One pin carries the lower ends of both lift cylinders of a glazing robot, one on each side of its column.

Distances are from the middle plane and alike on both sides:
- Column plate, 30 mm bore: 50 to 65 mm.
- Collar, 30.5 mm bore: 65 to 85 mm.
- Cylinder eye, 109 mm wide: 85.5 to 194.5 mm. It swings on the pin as the boom moves.
- Outer plate, 30 mm bore: 195 to 205 mm.
- If the boom is blocked, each cylinder pushes 77 kN.
- End washers, held by one M10 countersunk screw each, keep the pin in.
- It must go in from one side, and come out again after years of rain and grit.
- 120 a year.

The bores fix the diameter, so the steel has to answer for the load. Taking the column plate and outer plate as supports 142.5 mm apart, and ignoring the collar's help, the inner one carries 32.4 kN and the pin bends with 32.4 kN × (73.9 − 45.9 / 2) mm = 1.65 kN m. Over 2,635 mm³ that is about 630 MPa. Plain structural steel would yield; 42CrMo4, bought quenched and tempered, stands about 750.

It is turned, induction hardened, ground and hard-chromed, since the eyes swing on it and rust would lock it in. At 29.94 mm it has 0.06 mm of play in its seats. The length of 410 mm brings both ends flush with the outer plates, so the washers lie on pin and plate alike. Each end has an M10 thread 15 mm deep and a 1 mm chamfer to lead the pin through the row of bores.

The model, in CadQuery:

```python
"""Foot pin."""

import math
import cadquery as cq

FOOT_X = 195
FOOT_T = 10
PIN_D = 30
PIN_PLAY = 0.06


def tapped_blind(d, depth):
    """A hole down from the origin; the drilled core runs on, and ends in the drill's point."""
    core, end = (d - PITCH[d]) / 2, -depth - 3 * PITCH[d]
    return (
        cq.Workplane("XZ")
        .polyline([
            (0, 0),
            (d / 2, 0),
            (d / 2, -depth),
            (core, -depth),
            (core, end),
            (0, end - core / math.tan(math.radians(59))),
        ])
        .close()
        .revolve(360, (0, 0), (0, 1))
    )


PITCH = {3: 0.5, 4: 0.7, 5: 0.8, 6: 1, 8: 1.25, 10: 1.5, 12: 1.75, 16: 2, 20: 2.5}
d = PIN_D
length = 2 * (FOOT_X + FOOT_T)
tapped = 15
play = PIN_PLAY

r, end = (d - play) / 2, length / 2
hole = tapped_blind(10, tapped).translate((0, 0, end))

result = (
    cq.Workplane("XY")
    .circle(r)
    .extrude(end, both=True)
    .faces("<Z or >Z")
    .edges()
    .chamfer(1)
    .cut(hole)
    .cut(hole.mirror("XY"))
)
```
